At the nose of a small electric push rod, this block holds the rod's bush and continues the housing, whose outline is 12 × 15.7 mm with the axis 9.2 mm up; 3,000 are needed a year, for dry indoor use. A 0.4 mm plate covers its front face, under the screws' heads. Behind that face come the bush (flange 7.2 × 0.5 mm, seat 6.53 mm, rear end at 2.6 mm), an 8 mm rubber stop on the wall there, an 8.47 mm guide ring that slides in to 9.9 mm, and at 13.8 mm the housing, with a recess 10.1 × 1.2 mm and a 1.5 mm dowel standing out 2 mm, 4.5 mm left of and below the axis as seen from the front. Below the axis pass a key 5.5 mm wide, down to 6.1 mm, and a board tongue 3.2 mm wide, underside 7.9 mm down, which butts on the wall; four M1.4 screws pass at ±4.5 mm, 4.6 mm up and 7.3 mm down, a jam puts 184 N on the stop and 98 N sideways on the bush, and the top needs a 6 × 9 mm label field.

Bush and guide ring must share the housing's axis, so spigot, guide bore and bush seat are cut in one set-up. That suits milling from 6061 bar.

The spigot, 10.07 mm and 1 mm long, does the centring. The dowel only sets the angle: its slot, 1.7 × 1.53 mm, points at the axis, so the two don't fight.

The front wall is 2.6 mm thick, with a 7.5 mm counterbore for the bush's flange. It takes the stop's 184 N and passes it to the screws: 56 N to each of the upper two, which lie nearer the axis, and 36 N to each of the lower. That is 57 MPa at most in an M1.4.

Behind the wall runs an 8.5 mm bore, with a slot 5.8 mm wide for key and tongue. Both have flared mouths at the joint, where parts slide across. The slot's lower corners have a 1.25 mm radius, since the tongue is narrow.

A recess 7.2 × 10.2 mm and 0.3 mm deep on top sinks the label below the surface. Two shallow cross grooves flank it, and the underside has a relief 0.4 mm deep.

The model, in build123d:

```python
"""Front block. Z runs rearward from its front face, on the rod's axis, and Y is up; places named _AT count from the front of the 0.4 mm plate before it."""

from math import atan2, degrees
from build123d import *

WIDTH, HEIGHT, AXIS = 12, 15.7, 9.2
TOP, BOTTOM = HEIGHT - AXIS, -AXIS
TOP_CHAMFER = 0.6
LOW_CHAMFER = 0.2
EDGE_BREAK = 0.1
LEAD_IN = 0.3
FRONT_PLATE_T = 0.4
BLOCK_L = 13.8
BLOCK_AT = FRONT_PLATE_T
PLAY = 0.03
RELIEF_DEPTH = 0.4
BLOCK_RELIEF_AT, BLOCK_RELIEF_L = 4.3, 6.8
INSET_AT, RECESS_L, RECESS_W, RECESS_DEPTH, RECESS_R = 7.9, 7.2, 10.2, 0.3, 1
CROSS_GROOVE_W, CROSS_GROOVE_DEPTH = 1.8, 0.15
CROSS_GROOVE_PITCH = RECESS_L + CROSS_GROOVE_W
SCREW_X = 4.5
SCREW_INSET = 1.9
CORNERS = [(-SCREW_X, TOP - SCREW_INSET), (SCREW_X, TOP - SCREW_INSET), (SCREW_X, BOTTOM + SCREW_INSET), (-SCREW_X, BOTTOM + SCREW_INSET)]
SCREW_HOLE_D = 1.6
GUIDE_BORE = 8.5
DRIVE_BORE = 10.1
CHANNEL_W, FLOOR_T, CHANNEL_R = 5.8, 1.2, 1.25
FLOOR = BOTTOM + FLOOR_T
MOUTH = 0.2
BLOCK_MOUTH_H = 2 * CHANNEL_R + MOUTH
SPIGOT_D = DRIVE_BORE
SPIGOT_L = 1
DOWEL = (SCREW_X, -SCREW_X)
DOWEL_D = 1.5
DOWEL_DEPTH = 2.2
DOWEL_SLOT_L, DOWEL_SLOT_W, DOWEL_SLOT_ANGLE = 1.7, DOWEL_D + PLAY, degrees(atan2(DOWEL[1], DOWEL[0]))
BUSH_L = 3
BUSH_SEAT = 6.5
BUSH_FLANGE_HOLE = 7.5
BUSH_FLANGE_DEPTH = 0.6
UP = (Align.CENTER, Align.CENTER, Align.MIN)
ABOVE = (Align.CENTER, Align.MIN)
OUTLINE = [
    (WIDTH / 2 - TOP_CHAMFER, TOP), (WIDTH / 2, TOP - TOP_CHAMFER), (WIDTH / 2, BOTTOM + LOW_CHAMFER), (WIDTH / 2 - LOW_CHAMFER, BOTTOM),
    (LOW_CHAMFER - WIDTH / 2, BOTTOM), (-WIDTH / 2, BOTTOM + LOW_CHAMFER), (-WIDTH / 2, TOP - TOP_CHAMFER), (TOP_CHAMFER - WIDTH / 2, TOP),
]


def body_section():
    with BuildSketch() as section:
        Polygon(*reversed(OUTLINE), align=None)
    return section.sketch


def half_section(*corners):
    """The section of a round piece, from corners given as (diameter, z)."""
    with BuildSketch(Plane.XZ) as section:
        with BuildLine():
            Polyline(*[(d / 2, z) for d, z in corners], close=True)
        make_face()
    return section.sketch


def rims(part, *places):
    """The circular edges at each (diameter, z)."""
    circles = part.edges().filter_by(GeomType.CIRCLE)
    return [e for e in circles for d, z in places if abs(2 * e.radius - d) < 1e-4 and abs(e.arc_center.Z - z) < 1e-4]


def end_edges(part, z):
    """The outer edges of the end face at z."""
    return max(part.faces().filter_by(Plane.XY).filter_by_position(Axis.Z, z - 1e-4, z + 1e-4), key=lambda f: f.area).outer_wire().edges()


def mouth(width, height, radius, z):
    """The lead-in of a channel on the floor, in the end face at z."""
    with BuildSketch(Plane.XY.offset(z)) as section:
        with Locations((0, FLOOR + height / 2)):
            RectangleRounded(width + 2 * MOUTH, height + 2 * MOUTH, radius + MOUTH)
    return section.sketch


wall, end = BUSH_L - BLOCK_AT, BLOCK_L + SPIGOT_L
with BuildPart() as part:
    extrude(body_section(), amount=BLOCK_L)
    chamfer(end_edges(part, BLOCK_L), EDGE_BREAK)
    with Locations((0, 0, BLOCK_L)):
        Cylinder((SPIGOT_D - PLAY) / 2, SPIGOT_L, align=UP)
    chamfer(rims(part, (SPIGOT_D - PLAY, end)), EDGE_BREAK)
    bores = half_section(
        (0, 0), (BUSH_FLANGE_HOLE, 0), (BUSH_FLANGE_HOLE, BUSH_FLANGE_DEPTH), (BUSH_SEAT, BUSH_FLANGE_DEPTH), (BUSH_SEAT, wall),
        (GUIDE_BORE, wall), (GUIDE_BORE, end - LEAD_IN), (GUIDE_BORE + 2 * LEAD_IN, end), (0, end),
    )
    revolve(bores, Axis.Z, mode=Mode.SUBTRACT)
    with BuildSketch(Plane.XY.offset(wall)):
        with Locations((0, FLOOR)):
            RectangleRounded(CHANNEL_W, -FLOOR, CHANNEL_R, align=ABOVE)
    extrude(amount=end - wall, mode=Mode.SUBTRACT)
    extrude(mouth(CHANNEL_W, BLOCK_MOUTH_H, CHANNEL_R, BLOCK_L), amount=-MOUTH, taper=45, mode=Mode.SUBTRACT)
    with Locations(*CORNERS):
        Cylinder(SCREW_HOLE_D / 2, BLOCK_L, align=UP, mode=Mode.SUBTRACT)
    with BuildSketch(Plane.XY.offset(BLOCK_L)):
        with Locations(DOWEL):
            SlotOverall(DOWEL_SLOT_L, DOWEL_SLOT_W, rotation=DOWEL_SLOT_ANGLE)
    extrude(amount=-DOWEL_DEPTH, mode=Mode.SUBTRACT)
    with Locations((0, BOTTOM, BLOCK_RELIEF_AT - BLOCK_AT)):
        Box(WIDTH, 2 * RELIEF_DEPTH, BLOCK_RELIEF_L, align=UP, mode=Mode.SUBTRACT)
    top = Plane((0, TOP, INSET_AT - BLOCK_AT), x_dir=(0, 0, 1), z_dir=(0, 1, 0))
    with BuildSketch(top):
        with GridLocations(CROSS_GROOVE_PITCH, 0, 2, 1):
            Rectangle(CROSS_GROOVE_W, WIDTH)
    extrude(amount=-CROSS_GROOVE_DEPTH, mode=Mode.SUBTRACT)
    with BuildSketch(top):
        RectangleRounded(RECESS_L, RECESS_W, RECESS_R)
    extrude(amount=-RECESS_DEPTH, mode=Mode.SUBTRACT)

result = part.part
```
